A fixed hollow post ends inside the turning output ring of a motor. The space between them leads down to the windings and must be closed against anything 1 mm thick or more.

From the post's top face and its axis:
- post: 19.8 mm outside, 10 mm bore for the user's air line, three M2.5 threads at radius 7.5 mm, at 60°, 180° and 300°;
- output ring: 32 mm bore all round, turning at up to 270 rev/min; it must never be touched;
- the customer's spigot may come down to 4.5 mm above the post.

No load but its own weight. Dry indoor air. The part comes off when the rotor is taken out. 400 a year.

A flat disc on top of the post does the job. Its outside is 31 mm, which leaves a 0.5 mm gap to the turning bore. The screw holes are 2.9 mm, so the disc can sit 0.2 mm off centre; the gap then lies between 0.3 and 0.7 mm. It neither rubs nor lets a 1 mm wire through.

Height is short. A 1 mm sheet plus M2.5 cap heads of 2.5 mm makes 3.5 mm, 1 mm below the customer's spigot. The middle hole is 10.4 mm, so even 0.2 mm off centre its edge doesn't stand into the post's bore, where the air line runs. That leaves 0.85 mm between it and the screw holes, which is enough for a part without load.

Aluminium 5052 sheet is laser cut straight to shape and anodised. There is nothing to bend and no tool to buy.

The part in build123d (millimetres):

```python
"""Dust cover."""

import math
from build123d import *

CLEAR = {2.5: 2.9, 3: 3.4, 4: 4.5, 6: 6.6}
POST_BORE = 10
COVER_D, COVER_T, COVER_BORE, COVER_SCREW_R, COVER_SCREW_COUNT, COVER_SCREW_AT = 31, 1, POST_BORE + 0.4, 7.5, 3, 60


def polar(radius, angle):
    return radius * math.cos(math.radians(angle)), radius * math.sin(math.radians(angle))


def bolt_circle(radius, count, start=0):
    return [polar(radius, start + 360 * k / count) for k in range(count)]


COVER_SCREWS = bolt_circle(COVER_SCREW_R, COVER_SCREW_COUNT, COVER_SCREW_AT)


def flat_ring(d, bore, thickness, *patterns):
    """A plain ring with patterns of holes, each (centres, diameter)."""
    with BuildPart() as ring:
        with BuildSketch():
            Circle(d / 2)
            Circle(bore / 2, mode=Mode.SUBTRACT)
        extrude(amount=thickness)
        for centres, hole in patterns:
            with Locations(*centres):
                Hole(hole / 2)
    return ring.part


result = flat_ring(COVER_D, COVER_BORE, COVER_T, (COVER_SCREWS, CLEAR[2.5]))
```
